A resin-filled plastic case, 56 mm thick, is bolted to a switchboard panel. Plastic creeps under a tight bolt, so the clamping force needs its own path from face to face.

- The bolt is M10, or 3/8 in in some panels, tightened to 25 N m.
- The case has a 14.1 mm hole in each face, on one line. The part is glued into both holes and must seal them against liquid resin.
- No clamping force may reach the case, whichever face lies against the panel.
- The ends stay visible on a black case in an indoor panel, dry to slightly damp.
- Two bolts hold each unit, which makes 20,000 parts a year. They should need no machining beyond cutting to length.

The force is highest with the thinner 3/8 in bolt, about 25 / (0.2 × 0.0095) = 13.2 kN. A plain steel tube carries it with the least work. At 14 mm outside it slides into the case's holes with 0.05 mm a side for glue, and an 11 mm bore clears both bolts.

That leaves a 1.5 mm wall and 58.9 mm² of section, so the stress is 224 MPa. S355 yields at 355 MPa, which still covers slippery threads: at a factor of 0.15 the stress is 298 MPa.

The length is 56.6 mm. Each end stands 0.3 mm proud of the case, more than the saw's scatter, so the panel and the bolt's washer touch steel only.

The tube is sawn from drawn stock and tumbled to remove the burrs. Black phosphate, left dry for the glue, slows rust indoors and matches the case.

The model, in build123d:

```python
"""Bush."""

from build123d import *

DEPTH = 56
HOLE = 11  # ISO 273 clearance for M10, or for 3/8 in mounting bolts
BUSH, BUSH_PROUD = 14, 0.3  # steel liners, so that the bolts clamp metal only; their dark ends show on both faces
BUSH_LENGTH = DEPTH + 2 * BUSH_PROUD
UP = (Align.CENTER, Align.CENTER, Align.MIN)
bore = HOLE
outside = BUSH
thickness = BUSH_LENGTH

with BuildPart() as washer:
    Cylinder(outside / 2, thickness, align=UP)
    Hole(bore / 2)

result = washer.part
```
